An underwater robot needs its antennas and lamp on top of the stern, where they clear the water first. Design the housing that carries them.

It sits on a hull 120 mm across. Take the front fixing point, on top of the hull, as zero and measure aft. Fixings come from inside the hull, M3, at 0 and 50 mm. From 40 mm aft the hull's crown starts to fall, by 1.5 mm at 80. The leads come up through a 13.8 mm hole at 73.

It holds a satellite and radio module of 30 x 15 x 7 mm, a 4 mm whip leaning 28° aft, and at the rear end a strobe lens with a 7.2 mm spigot, 3 mm long, 7.7 mm above the hull's top. Everything inside will be potted, since it goes to 300 m. Air trapped in the stern must get out here. We build 40 a year.

Radio has to pass through the roof, so metal is out. Laser-sintered PA12 gives the curved foot, the hollows and the whip's socket in one piece.

The top stands 15 mm above the hull. The module lies under 3.9 mm of nylon in a pocket that is open below, and channels run from it to the lead hole, the whip and the lamp. The channels open downward, so with the piece upside down resin can be poured in under vacuum and leaves no air for the sea to crush.

The whip goes into a 4.2 mm bore. A small cone round its foot lengthens the grip. The lens's spigot has a 7.4 mm seat in the rear face.

The foot is cut to the hull's own surface, taper included, so it sits without a gap. Two 4 mm holes take threaded inserts for the screws from inside, which leaves the outside smooth. A 4 mm wide notch at the rear lets the stern's air out. That air comes up through the lead hole and along the channel, so the resin must stop 2.5 mm above the hull's top and leave the way to the notch open.

CAD program (CadQuery, mm):

```python
"""Dorsal fairing.

x points forward, y to port, and z up from the hull's axis. The brief's zero, the front fixing point on top of the hull, is at x = -180, z = 60.
"""

import math
import cadquery as cq

HULL_R = 60
STERN_SEAM = -145
TAIL = [(-438, 1.5, 0.8), (-434, 7.5, 2.3), (-426, 16.5, 4.7), (-413, 28, 8.4), (-398, 38.5, 13), (-380, 46.5, 19), (-360, 52.5, 26.2), (-340, 56.5, 34),
        (-320, 58.7, 42.2), (-300, 59.6, 49.6), (-280, 59.9, 55.2), (-260, 60, 58.5), (-240, 60, 59.7),
        *[(x, HULL_R, HULL_R) for x in (-220, -200, -180, -162, STERN_SEAM)]]  # x, half width, half height
DORSAL = [(-268, 12, 62.5, 73), (-261, 15.3, 62.6, 73.8), (-251, 18, 63, 74.5), (-236, 19, 63.4, 75), (-218, 19.2, 63.5, 75), (-200, 19.2, 63.5, 75), (-185, 19.2, 63.6, 75),
          (-176, 19, 63.8, 74.8), (-170, 17.5, 64, 74.4), (-165, 13.3, 64.4, 73.8), (-160, 8, 65, 73), (-155.5, 2.5, 66.5, 71.3)]  # x, half width, bottom, top
PYLON = [(54, -266, -149, 11), (60, -265, -152, 10.6), (65, -264, -154.2, 10.3), (70.5, -263, -154.6, 10.3)]  # z, tail, prow, half width
WHIP_FOOT = (-248.5, 0, 74.5)
WHIP_RAKE = 28
WHIP_D = 4
WHIP_SUNK = 7
MODULE_X, MODULE_SIZE, MODULE_Z = -208, (30, 15, 7), 64  # satellite and radio module
LED_Z = 67.7
DORSAL_SCREWS = (-180, -230)
WAY_TOP = 70
DORSAL_WAY = [(-220, 3.5), (-220, 7.4), (-242, 7.4), (-262, 2.5), (-262, -2.5), (-238, -2.5), (-234, 3.5)]


def polar(r, angle):
    return r * math.cos(math.radians(angle)), r * math.sin(math.radians(angle))


def closed(points):
    edge = cq.Edge.makeSpline([cq.Vector(*p) for p in points], periodic=True, parameters=list(range(len(points) + 1)))
    return cq.Wire.assembleEdges([edge])


def oval(x, half, bottom, top, fullness=2):
    bulge = lambda v: math.copysign(abs(v) ** (2 / fullness), v) if abs(v) > 1e-9 else 0
    return closed([(x, half * bulge(s), (top + bottom) / 2 + (top - bottom) / 2 * bulge(c)) for c, s in (polar(1, a) for a in range(0, 360, 15))])


def waterline(z, tail, prow, half):
    return closed([((tail + prow) / 2 + (prow - tail) / 2 * c, half * s * (1 + 0.35 * c * c), z) for c, s in (polar(1, a + 90) for a in range(0, 360, 15))])


def loft(wires):
    return cq.Workplane(obj=cq.Solid.makeLoft(wires))


def raked(body):
    """Moves a body from the origin to the whip's foot, leaning aft."""
    return body.rotate((0, 0, 0), (0, 1, 0), -WHIP_RAKE).translate(WHIP_FOOT)


tail_hull = loft([oval(x, w, -h, h) for x, w, h in TAIL])

fairing = (
    loft([oval(*row, 2.8) for row in DORSAL])
    .union(loft([waterline(*row) for row in PYLON]))
    .cut(tail_hull)
)

# the whip's boss, socket and feed
boss = (
    cq.Workplane("XZ")
    .polyline([(0, -4.5), (6.5, -4.5), (6.5, -2.5), (WHIP_D / 2 + 0.8, 3), (0, 3)])
    .close()
    .revolve(360, (0, 0), (0, 1))
)
socket = cq.Workplane("XY", origin=(0, 0, -WHIP_SUNK)).circle(WHIP_D / 2 + 0.1).extrude(20)
feed = cq.Workplane("XY", origin=(0, 0, 2 - WHIP_SUNK)).circle(1).extrude(-6)
fairing = fairing.union(raked(boss)).cut(raked(socket)).cut(raked(feed))

# the strobe and its legs
strobe = cq.Workplane("YZ", origin=(DORSAL[0][0], 0, LED_Z))
fairing = fairing.cut(strobe.circle(3.7).extrude(4)).cut(strobe.circle(2).extrude(9))

# the radio module and the leads
module = (
    cq.Workplane("XY", origin=(MODULE_X, 0, MODULE_Z + MODULE_SIZE[2] + 0.1))
    .rect(MODULE_SIZE[0] + 0.3, MODULE_SIZE[1] + 0.3)
    .extrude(-20)
)
way = cq.Workplane("XY", origin=(0, 0, WAY_TOP)).polyline(DORSAL_WAY).close().extrude(-20)  # past the rear screw
fairing = fairing.cut(module).cut(way)

# air leaves the stern here, under the lens
vent = cq.Workplane("XY", origin=(PYLON[1][1], 0, HULL_R + 1.8)).rect(10, 4).extrude(-10)
screws = (
    cq.Workplane("XY", origin=(0, 0, HULL_R - 1))
    .pushPoints([(x, 0) for x in DORSAL_SCREWS])
    .circle(2)
    .extrude(8)
)
result = fairing.cut(vent).cut(screws)
```
